The front caster of a small floor robot needs a vertical swivel axis that also keeps the caster from falling out when the robot is picked up. Heights are from the floor. The chassis offers a plastic boss with a 4.2 mm bore from z 32.4 to 42, with 13 mm free above it. The caster's plastic cup turns below; its 3.94 mm bore grips from z 24.8 to 30.6, and its top face bears on the chassis at z 32.4. The cup must turn with the stem, freely and without end. In normal running the caster carries 5 N. Against a door sill the wheels can push it back with 13 N, 20 mm below the boss. We build 100,000 robots a year, with one caster each.

The sill is the worst load: 13 N x 20 mm is 260 N mm, which gives about 41 MPa in a 4 mm round. Mild steel carries that easily, and a headed pin is the cheapest form of it at 100,000 a year. It is cold headed from C10C wire in one blow and zinc plated.

The shank is 4 mm by 17 mm, so it has 0.2 mm of play in the boss and turns there. Its tip is knurled and pressed into the cup's 3.94 mm bore, with a small chamfer to start it straight. The 7 mm head, 1.6 mm high, rests above the boss and holds the caster when the robot is lifted. It is set 0.3 mm clear of the boss, so the swivel cannot bind.

The part in build123d (millimetres):

```python
"""Caster stem. A headed pin, knurled where the cup is pressed on.

Drawn with z 0 at the underside of the head, which stands 42.3 mm above the floor.
The knurl is not drawn: it covers the last 5 mm of the shank, and stays under 4.2 mm across so that it passes the boss.
"""

from build123d import *

CASTER_STEM = 4
CASTER_STEM_L = 17


def outline(*corners):
    """A polygon through (x, y) corners; a third number rounds that corner."""
    with BuildSketch() as sketch:
        Polygon(*[c[:2] for c in corners], align=None)
        for x, y, radius in [c for c in corners if len(c) == 3]:
            fillet(sketch.vertices().sort_by_distance((x, y, 0))[0], radius)
    return sketch.sketch


def spin(*corners, mode=Mode.ADD):
    """Revolves a (radius, z) profile about z."""
    revolve(Plane.XZ * outline(*corners), Axis.Z, mode=mode)


def pin_profile(d, length):
    r, head, high = d / 2, 0.875 * d, 0.4 * d
    return [(0, -length), (r - 0.3, -length), (r, 0.5 - length), (r, 0), (head, 0), (head, high - 0.4), (head - 0.4, high), (0, high)]


with BuildPart() as part:
    spin(*pin_profile(CASTER_STEM, CASTER_STEM_L))

result = part.part
```
